- Covers the last reducer of a robot's wrist and clamps it to the wrist body.
- Datum: the wrist body's front face; forward is positive.
- Wrist body: eight M4 threads on a 71 mm circle, first at 22.5°, 9 mm deep.
- Reducer: a flange of 79 mm from 0 to 8, with matching holes; then a 60 mm body up to 22.
- Turning parts: 52 mm across up to 25, then the 50 mm tool flange up to 37, with a 4 mm gauge hole in its left side at 28.5 that needs a partner outside.
- An air union's still ring starts at 39; the foot of its stay rests at 32, held by one M4 screw 39 mm below the axis.
- 44 N m peak twist; knocks and coolant mist.
- 1,500 a year.

The cap must press on the reducer's flange, not on the wrist body. It therefore starts at 0.5, with a 79 mm recess over the flange, and bears on the flange's front face at 8. The same eight M4 screws pass through cap and reducer into the body. To hold 44 N m by friction each needs 44 / (8 × 0.0355 × 0.14) = 1.1 kN of preload, which is little for an M4.

The front face lies at 32, where the union's stay wants its foot, with an M4 thread 39 mm below the axis. That length also puts solid wall round the tool flange, so a reamed 4 mm hole at 28.5 lines up with the flange's own for the gauge pin.

The bore of 61 mm clears the reducer's body by 0.5 mm. With 88 mm outside, the wall is 13.5 mm: room for sunk screw heads, and solid against knocks. The cap is turned from 6061-T6 tube, drilled and painted.

The model, in OpenSCAD:

```openscad
// Wrist cap. x points forward, y to the left and z up; the wrist body's front face, the brief's datum, lies at x = 68.

$fn = 96;
eps = 0.01;

LEAD_IN = 0.5;
M4 = 4;
M4_PITCH = 0.7;
M4_CLEARANCE = 4.5;
RUN_OUT = 3;  // pitches of drilled hole under a blind thread
WRIST_HOME_PIN = 4;

WRIST_FACE = 68;
BACK = WRIST_FACE + 0.5;
SHOULDER = 76;
FRONT = 100;

CAP_D = 88;
SOCKET_D = 79;
BORE_D = 61;

HEAD_D = 8;
HEAD_DEPTH = 4.5;
STAY_DEPTH = 10;
HOME_DEPTH = 14;

T_CASE_SPOTS = bolt_circle(71, 8, 22.5);  // y, z
UNION_STAY = [0, -39];                    // y, z
T_HOME = [96.5, 0];                       // x, z

function bolt_circle(d, count, first = 0) =
    [for (k = [0 : count - 1])
        let (angle = first + 360 * k / count)
        d / 2 * [cos(angle), sin(angle)]];

// The profile of (radius, level); every outer corner is chamfered.
module cap_profile() {
    r = CAP_D / 2;
    socket = SOCKET_D / 2;
    bore = BORE_D / 2;
    c = LEAD_IN;
    polygon([
        [r - c, BACK], [r, BACK + c],
        [r, FRONT - c], [r - c, FRONT],
        [bore + c, FRONT], [bore, FRONT - c],
        [bore, SHOULDER + c], [bore + c, SHOULDER],
        [socket, SHOULDER],
        [socket, BACK + c], [socket + c, BACK]
    ]);
}

// A hole from its mouth at level 0 downward.
module hole(d, depth) {
    translate([0, 0, -depth])
        cylinder(d = d, h = depth + eps);
}

// A blind thread with its drilled hole below.
module tapped_hole(d, pitch, depth) {
    hole(d, depth);
    hole(d - pitch, depth + RUN_OUT * pitch);
}

// Places that look forward, at level x.
module facing_front(x, spots) {
    for (spot = spots)
        translate([x, spot[0], spot[1]])
            rotate([0, 90, 0])
                children();
}

difference() {
    rotate([0, 90, 0])
        rotate_extrude($fn = 360)
            cap_profile();

    // heads
    facing_front(FRONT, T_CASE_SPOTS)
        hole(HEAD_D, HEAD_DEPTH);

    // screws
    facing_front(FRONT - HEAD_DEPTH, T_CASE_SPOTS)
        hole(M4_CLEARANCE, FRONT - HEAD_DEPTH - SHOULDER + eps);

    // stay
    facing_front(FRONT, [UNION_STAY])
        tapped_hole(M4, M4_PITCH, STAY_DEPTH);

    // home
    translate([T_HOME[0], CAP_D / 2, T_HOME[1]])
        rotate([-90, 0, 0])
            hole(WRIST_HOME_PIN, HOME_DEPTH);
}
```
